A machine's control gear is wired on the bench and then slid into a low cabinet as one unit. Design the panel that carries it.

- Datum: the panel's front face at y = 0, the cabinet floor at z = 0, the middle of its length at x = 0.
- M6 nuts in the floor lie at x = ±200 and ±620 mm, 22 mm behind the face.
- A top hat rail, 1,200 mm long, is held by M4 screws at x = -675 and 505 mm, z = 140 mm.
- A circuit board stands on four pressed-in standoffs with 4.2 mm shanks, on 90 x 62 mm, centred at x = 610 mm, z = 140 mm.
- The gear weighs 7 kg and stands up to 125 mm in front of the face.
- The way in is an end opening with 275 mm of clear height.
- Nobody can reach behind the panel once it is in. 20 a year.

The load is light but the panel is long, so stiffness has to come from folds. One sheet of 2 mm galvanised DX51D, laser-cut and bent twice, gives the foot, the wall and a stiffening lip along the top. The zinc is enough inside a cabinet, so it isn't painted.

It is 1,400 mm long, which takes the rail and the board side by side. With its lip it stands 261 mm high and passes the 275 mm opening.

The foot runs 40 mm backward, clear of the wiring in front, and has four 6.6 mm holes. Gear of 7 kg at about 60 mm in front gives 4 N m, or some 60 N on each screw.

Because the back is out of reach, the fixings of the rail and the board stay with the sheet. Two 5.4 mm holes take M4 clinch nuts for the rail, and four 4.2 mm holes take the board's standoffs.

The foot's own screws stand 20 mm behind the wall, and behind a closed wall nobody could drive them once the panel is in. So the wall has four windows, centred at x = ±200 and ±620 mm, each 40 mm wide and reaching from z = 10 to 60 mm. Through them an L-shaped 5 mm hexagon key brings in each screw, held on it by a dab of grease, and turns it from the front. An M6 x 12 screw on the key's 28 mm arm is 43 mm high and passes the 50 mm. In strokes of 60° the long arm takes up 16 mm to each side of the window's middle, and has 20 mm.

The part in CadQuery (millimetres):

```python
"""Control plate."""

import cadquery as cq

BOTH = (-1, 1)
CLEARANCE = {3: 3.4, 4: 4.5, 5: 5.5, 6: 6.6, 8: 9, 10: 11}
CLINCH = {4: (5.4, 7.9, 2), 6: (8.7, 11, 4)}  # clinch nut: shank, body, height
PANEL_T = 2
PLATE_H = 260
CONTROL_L = 1400
CONTROL_FEET = [(s * x, -22) for x in (200, 620) for s in BOTH]
KEY_WINDOW, KEY_WINDOW_Z = (40, 50), 35  # width and height, middle; a hexagon key reaches a foot screw through it
DIN_X = -85
DIN_Z = 140
DIN_HOLES = (-590, 590)
BOARD_X = 610
BOARD_STAND_D = 4.2
BOARD_HOLES = [(x, y) for x in (-45, 45) for y in (-31, 31)]


def mounting_plate(length, feet):
    """It stands on z = 0 with its face at y = 0, looking toward +y."""
    t = PANEL_T
    top = PLATE_H + t / 2
    # sheet with square bends; inside radius t
    sheet = (
        cq.Workplane("YZ")
        .moveTo(-40, 0)
        .lineTo(-2 * t, 0)
        .tangentArcPoint((0, 2 * t), relative=False)
        .lineTo(0, top - 2 * t)
        .tangentArcPoint((-2 * t, top), relative=False)
        .lineTo(-15, top)
        .lineTo(-15, top - t)
        .lineTo(-2 * t, top - t)
        .tangentArcPoint((-t, top - 2 * t), relative=False)
        .lineTo(-t, 2 * t)
        .tangentArcPoint((-2 * t, t), relative=False)
        .lineTo(-40, t)
        .close()
        .extrude(length / 2, both=True)
    )
    foot_holes = cq.Workplane("XY").pushPoints(feet).circle(CLEARANCE[6] / 2).extrude(t)
    return sheet.cut(foot_holes)


key_windows = (
    cq.Workplane("XZ")
    .pushPoints([(x, KEY_WINDOW_Z) for x, _ in CONTROL_FEET])
    .rect(*KEY_WINDOW)
    .extrude(PANEL_T)
)
din_holes = (
    cq.Workplane("XZ")
    .pushPoints([(DIN_X + x, DIN_Z) for x in DIN_HOLES])
    .circle(CLINCH[4][0] / 2)
    .extrude(PANEL_T)
)
board_holes = (
    cq.Workplane("XZ")
    .pushPoints([(BOARD_X + x, DIN_Z + z) for x, z in BOARD_HOLES])
    .circle(BOARD_STAND_D / 2)
    .extrude(PANEL_T)
)

plate = mounting_plate(CONTROL_L, CONTROL_FEET).cut(key_windows).cut(din_holes).cut(board_holes)

result = plate
```
